Two parallel plates carry the chain drive at each end of a cleaning robot. Gearboxes hold them apart near the bottom; this part does so near the top, close to the motor.

Requirements:
- Distance between the plates' facing sides: 81 mm, as set by the gearboxes.
- Inner plate 5 mm thick, outer plate 3 mm, each with a 5.5 mm hole on the part's axis.
- The line stocks M5 button-head screws, 16 mm long for the inner plate and 12 mm for the outer. Either plate must come off without the other.
- Chain pull tilts the outer plate and loads each part with up to 40 N, push or pull.
- Dusty housing, some condensation.
- 6,000 a year.

This is a distance piece with a small axial load, so its length matters most: 81 mm between faced ends, to match the gearboxes.

It is turned from 12 mm round bar in 6061-T6, faced and tapped at both ends. The 12 mm diameter leaves 3.5 mm of wall round an M5 thread, and a ring face wide enough to clamp against the plates' 5.5 mm holes. The load of 40 N is trivial for that section.

Each end has its own blind thread, so one plate can be unscrewed while the other stays put. Through the 5 mm plate the longer screw enters 11 mm, and through the 3 mm plate the shorter one enters 9 mm. Both threads are 14 mm deep, so the part fits either way round. Both rims have 0.5 mm chamfers.

The model, in build123d:

```python
"""Plate spacer."""

import math
from build123d import *

BOX_IN = -42
BOX_OUT = 39
SPACER_D = 12
SPACER_DEEP = 14
BASE = (Align.CENTER, Align.CENTER, Align.MIN)
PITCHES = {3: 0.5, 4: 0.7, 5: 0.8, 6: 1, 8: 1.25}


def tan(degrees):
    return math.tan(math.radians(degrees))


def turned(points):
    """A solid of revolution about z, from its half section (radius, z)."""
    with BuildPart() as solid:
        with BuildSketch(Plane.XZ):
            Polygon(*points, align=None)
        revolve(axis=Axis.Z)
    return solid.part


def tapped(d, deep):
    """A blind tapped hole that runs down from z = 0, drilled four pitches further."""
    core, floor = (d - PITCHES[d]) / 2, -deep - 4 * PITCHES[d]
    return turned([(0, 0), (d / 2 + 0.3, 0), (d / 2, -0.3), (d / 2, -deep), (core, -deep), (core, floor), (0, floor - core / tan(59))])


length = BOX_OUT - BOX_IN
with BuildPart() as spacer:
    Cylinder(SPACER_D / 2, length, align=BASE)
    chamfer(spacer.edges().filter_by(GeomType.CIRCLE), 0.5)
    with Locations(Pos(0, 0, length), Rot(180, 0, 0)):
        add(tapped(5, SPACER_DEEP), mode=Mode.SUBTRACT)

result = spacer.part
```
